This is the housing that guides two racks in a robot's parallel gripper. Datum: the gear motor's face, z = 0, on the gripper's axis.

The motor has a 25 mm boss 2.5 high, a 12 mm shaft collar and four M4 threads on a 32 mm circle at 45°. Its pinion, 20 teeth of module 1, lies at z 10.5 to 18.5. The racks run along x on either side of it, undersides at z = 10. Each is 40 long and 10 thick, from y = 9 to 23, with a keel 5 wide and 3 deep under its outer edge. Shut, a rack spans x = -28 to 12; it opens by 19 mm, the other one mirrored.

A flat lid closes the top. The body below is 89 mm round with flats 72 apart, and has M4 threads at 31.2 mm radius, at 65, 115, 245 and 295°. Each jaw grips with 150 N on the centreline, 39 mm above the racks' undersides. Light weight matters. 20 a year.

Gripping on the centreline, 10 mm from the rack's pitch line, twists each rack with 150 × 10 = 1.5 N m. The keels take that in two grooves 5.1 mm wide and 3.3 mm deep, so only 0.1 mm of play counts. The lid stops the racks from tipping.

I mill the head from a 6061-T6 block, for low weight, and anodise it. It follows the body's outline and is 20.1 mm high. The 10.1 mm deep pocket gives the racks 0.1 mm under the lid. It is 71 x 46.1 mm: an open rack ends at x = 31, which leaves 4.5 mm, enough to clear the cutter's 3.5 mm corners. The thinnest outer wall is then 3.5 mm.

The floor is 10 mm thick, so the motor's screw heads sink 4.5 mm into it, below the racks. A 25.03 mm recess underneath centres the motor, and a 14 mm hole passes its shaft.

The model, in CadQuery:

```python
"""Parallel head."""

import math
import cadquery as cq

CLEAR = {2: 2.4, 3: 3.4, 4: 4.5, 5: 5.5, 6: 6.6, 8: 9, 10: 11}
FIT = 0.03
TOOL_R = 35.5
BODY_SCREW_R = 31.2
MOTOR_PILOT = 25
MOTOR_BOSS = 2.5
MOTOR_PCD = 32
MOTOR_HEADS = 4.5
MOTOR_WAY = 14
HEAD_FLOOR = 10
PARALLEL = dict(head=20.1, r=44.5, stroke=19, screws=(65, 115, 245, 295))
RACK_TO = 12
RACK_BACK = 23
KEEL_WIDTH, KEEL_DEPTH, KEEL_PLAY = 5, 3, 0.1  # each rack's keel runs in a groove of the head; racks, grooves and lid are greased


def polar(r, angle):
    return r * math.cos(math.radians(angle)), r * math.sin(math.radians(angle))


g = PARALLEL
bottom = cq.Workplane("XY")
floor = cq.Workplane("XY", origin=(0, 0, HEAD_FLOOR))
top = cq.Workplane("XY", origin=(0, 0, g["head"]))

shape = bottom.circle(g["r"]).extrude(g["head"]).intersect(
    cq.Workplane("XY").box(2 * g["r"] + 2, 2 * TOOL_R + 1, g["head"], centered=(True, True, False))
)
room = (
    cq.Sketch()
    .rect(2 * (RACK_TO + g["stroke"] + 4.5), 2 * RACK_BACK + KEEL_PLAY)
    .vertices()
    .fillet(3.5)
)

head = (
    shape
    .copyWorkplane(floor)
    .placeSketch(room)
    .cutBlind(g["head"])
    .copyWorkplane(floor)
    .hole(MOTOR_WAY)
    .copyWorkplane(bottom)
    .circle((MOTOR_PILOT + FIT) / 2)
    .cutBlind(MOTOR_BOSS + 0.5)
    .copyWorkplane(floor)
    .polarArray(MOTOR_PCD / 2, 45, 360, 4)
    .cboreHole(CLEAR[4], 7.5, MOTOR_HEADS)
    .copyWorkplane(top)
    .pushPoints([polar(BODY_SCREW_R, a) for a in g["screws"]])
    .hole(CLEAR[4])
    .copyWorkplane(floor)
    .pushPoints([(0, side * (RACK_BACK - KEEL_WIDTH / 2)) for side in (-1, 1)])
    .slot2D(2 * (RACK_TO + g["stroke"]) + KEEL_WIDTH + KEEL_PLAY, KEEL_WIDTH + KEEL_PLAY)
    .cutBlind(-KEEL_DEPTH - 0.3)
)

result = head
```
